Two 6206 ball bearings, 30 × 62 × 16 mm, sit flush with the ends of a 48 mm long seat in a wheel housing, and their inner rings need holding apart on the 30 mm axle while a shaft nut clamps them. The part turns with the axle and takes only the clamping force; the bearings' inner rings measure 40 mm outside, and fixed retaining rings in the housing reach inward to 53.5 mm diameter. Both bearings are sealed, and a vehicle has twelve of these axles, which makes 1,200 parts a year.

The length follows from the housing: 48 − 2 × 16 = 16 mm. It matters most, because a short sleeve would let the nut load the balls sideways against the fixed outer rings. Both ends are therefore faced to length.

A plain sleeve is enough. Its 38 mm outside diameter stays within the 40 mm inner rings, so it cannot touch a seal, and it clears the stationary retaining rings by 7.75 mm all round. The 30.3 mm bore slides over the axle without needing a fit, as the clamped faces hold it. That leaves a 3.85 mm wall and about 410 mm² of area under the nut's force.

S355 tube needs little metal removed: it is turned, faced and blackened. There is no shoulder or chamfer to orient, so it goes on either way round.

CAD program (build123d, mm):

```python
"""Axle spacer."""

from build123d import *

BEARING_BORE = 30
BEARING_WIDTH = 16
HOUSING_LENGTH = 48
UP = (Align.CENTER, Align.CENTER, Align.MIN)
CUT = Mode.SUBTRACT
SPACER_BORE = BEARING_BORE + 0.3
SPACER_D = 38
AXLE_SPACER_LENGTH = HOUSING_LENGTH - 2 * BEARING_WIDTH
bore = SPACER_BORE
d = SPACER_D
length = AXLE_SPACER_LENGTH

with BuildPart() as tube:
    Cylinder(d / 2, length, align=UP)
    Cylinder(bore / 2, length, align=UP, mode=CUT)

result = tube.part
```
